A camera looks down through a round glass window in the underside of a sealed aluminium plate, and something must hold the glass in and press it on its seal. The recess is 50.6 mm across and 4.6 mm deep, with a 40 mm opening above it. The glass is 50 mm across and 3 mm thick, and an O-ring of 44 × 2 mm lies between it and the recess's floor. The plate has three M3 threads on a 31 mm radius, 120° apart. The camera's view must stay free, with no bright metal near it. Dust, splashes and strobe light come from below; the yearly need is 40.

Screwed flat against the plate, the ring holds the glass flush with the underside. That leaves 1.6 mm for the 2 mm O-ring, a squeeze of 20 %, and the recess sets it, not the fitter's hand.

The bore is 44 mm. It covers the glass by 3 mm all round, yet is 4 mm wider than the opening above, as the view widens downward. An outside diameter of 74 mm leaves 4.3 mm of metal beyond the 3.4 mm screw holes.

The ring carries only the O-ring's push, so 2 mm of 5052 is enough, and it stands little into the splashes. It is laser-cut with all its holes. Tumbling takes the burr off the edge that touches glass, and black anodising keeps strobe light from glinting into the lens.

The model, in CadQuery:

```python
"""Window ring."""

import math
import cadquery as cq

CLEAR = {3: 3.4, 4: 4.5, 5: 5.5, 6: 6.6, 8: 9, 10: 11, 12: 13.5, 16: 17.5, 20: 22}  # clearance holes, ISO 273
WINDOW_RING = (74, 2)
WINDOW_SCREW_R = 31
WINDOW_O_RING = (44, 2)


def spaced(radius, count, start=0):
    turns = [math.radians(start + 360 * k / count) for k in range(count)]
    return [(radius * math.cos(turn), radius * math.sin(turn)) for turn in turns]


WINDOW_SCREWS = spaced(WINDOW_SCREW_R, 3, 90)

result = (
    cq.Workplane("XY")
    .circle(WINDOW_RING[0] / 2)
    .circle(WINDOW_O_RING[0] / 2)
    .pushPoints(WINDOW_SCREWS)
    .circle(CLEAR[3] / 2)
    .extrude(WINDOW_RING[1])
)
```
